Twelve times a year, a camera turret's pan bearing has to be held down in its round base and sealed against spray, while the turret rocks on it with about 20 N m. Measured up from the top face of the base, which is 132 mm across but stepped in to 125.96 mm over its top 1.2 mm, and has twelve M3 threads on a 115 mm circle, the bearing's outer ring (76 mm outside, about 68 mm inside) ends level at 0, a 68 mm sleeve turns from 2 to 10 mm, and a bar sweeps overhead at 11 mm. The shaft seal that runs on the sleeve is 80 mm outside and 5 mm high. From below, a flange on six M4 screws clamps the bearing's outer ring up against whatever holds it down, and lands on the base once the ring has risen 0.1 mm. The M4 threads open in the top face, on an 85 mm circle.

One turned ring of 6061, anodised, does both jobs. Its inner lip has a 72 mm bore, so it overlaps the bearing's outer ring by 2 mm and clears the turning sleeve by the same.

The plate is 5 mm thick. The seal sits in an 80 mm bore from 4 to 9 mm, in the middle of the sleeve's length. A collar 88 mm across stands up round it, which also keeps water on the plate away from the lip, and ends 2 mm below the sweeping bar.

A 1 mm skirt with a 126 mm bore centres the cap on the base's step, so seal and sleeve share an axis. An O-ring groove in the underside, inside the M3 screws and 1.6 mm outside the M4 threads, closes the joint.

Twelve countersunk M3 screws hold it. The rocking load adds only 4 × 20 / (12 × 0.115) = 58 N to the worst of them. The clamp from below loads them far more: until its flange lands, each M3 carries at least half of an M4's pull. Whether they and the cap bear that is still to be proved on the first cap. The flange itself stops the lift at 0.1 mm, so the check comes after the M4 screws have been fully tightened and let go again: a dial gauge on the collar must read as it did before, and no M3 screw may turn further at the torque it was first tightened with.

The model, in FreeCAD:

```python
"""Pan cap. Holds the output bearing down, and carries the lip seal. z = 0 is the plate's top, 5 above the base's top face."""

import math
import FreeCAD as App
import Part
from FreeCAD import Vector

CORD, CORD_SET, CORD_W = 2, 1.5, 2.8  # of the O-rings, free and squeezed, and the width of their grooves
PAN_BASE_D = 132
PAN_CAP_T, PAN_CAP_CIRCLE, PAN_CAP_REGISTER = 5, 115, (126, 1)
DRUM_L = 52
SEAL = dict(d=80, z=-1, t=5)
CROSSED = dict(bore=60, d=76, z=-13, t=8)


def polar(r, degrees):
    return r * math.cos(math.radians(degrees)), r * math.sin(math.radians(degrees))


CLEARANCE = {3: 3.4, 4: 4.5, 5: 5.5, 6: 6.6, 8: 9}


def circle_of(d, count, start=0):
    return [polar(d / 2, start + 360 * k / count) for k in range(count)]


def section(points):
    """The half section of a round piece, from (diameter, z)."""
    corners = [Vector(d / 2, 0, z) for d, z in points]
    return Part.Face(Part.makePolygon(corners + corners[:1]))


def turned(points):
    return section(points).revolve(Vector(0, 0, 0), Vector(0, 0, 1), 360)


def sunk(at, m, depth):
    """Clearance holes for ISO 10642 screws."""
    d = CLEARANCE[m]
    sink = round(2.24 * m, 1)  # diameter of a 90 degree countersink
    cutter = turned([(0, 1), (sink, 1), (sink, 0), (d, (d - sink) / 2), (d, -depth - 0.5), (0, -depth - 0.5)])
    return [cutter.translated(Vector(x, y, 0)) for x, y in at]


def ring(bore, d, length):
    return turned([(bore, 0), (d, 0), (d, length), (bore, length)])


PAN_CAP_SCREWS = circle_of(PAN_CAP_CIRCLE, 12, 15)
PAN_CAP_HOLES = sunk(PAN_CAP_SCREWS, 3, PAN_CAP_T)
SEAL_TOP, BEARING_TOP = SEAL["z"] + SEAL["t"], CROSSED["z"] + CROSSED["t"]
SEAL_BORE = [(72, BEARING_TOP), (72, SEAL["z"]), (SEAL["d"], SEAL["z"]), (SEAL["d"], SEAL_TOP - 0.5), (SEAL["d"] + 1, SEAL_TOP), (87, SEAL_TOP), (88, SEAL_TOP - 0.5), (88, 0)]
COVER_RING = dict(bore=93, z=-DRUM_L + 1)
PAN_CAP_RING = dict(bore=COVER_RING["bore"], z=-PAN_CAP_T)


def face_groove(seal, x=0, y=0):
    """For an O-ring in a face that looks down."""
    groove = ring(seal["bore"] + CORD - CORD_W, seal["bore"] + CORD + CORD_W, CORD_SET)
    return groove.translated(Vector(x, y, seal["z"]))


register, skirt = PAN_CAP_REGISTER[0], -PAN_CAP_T - PAN_CAP_REGISTER[1]
part = turned([*SEAL_BORE, (PAN_BASE_D - 3, 0), (PAN_BASE_D, -1.5), (PAN_BASE_D, skirt), (register, skirt), (register, -PAN_CAP_T)])
part = part.cut(face_groove(PAN_CAP_RING))
part = part.cut(PAN_CAP_HOLES)

result = part
Part.show(result)
```
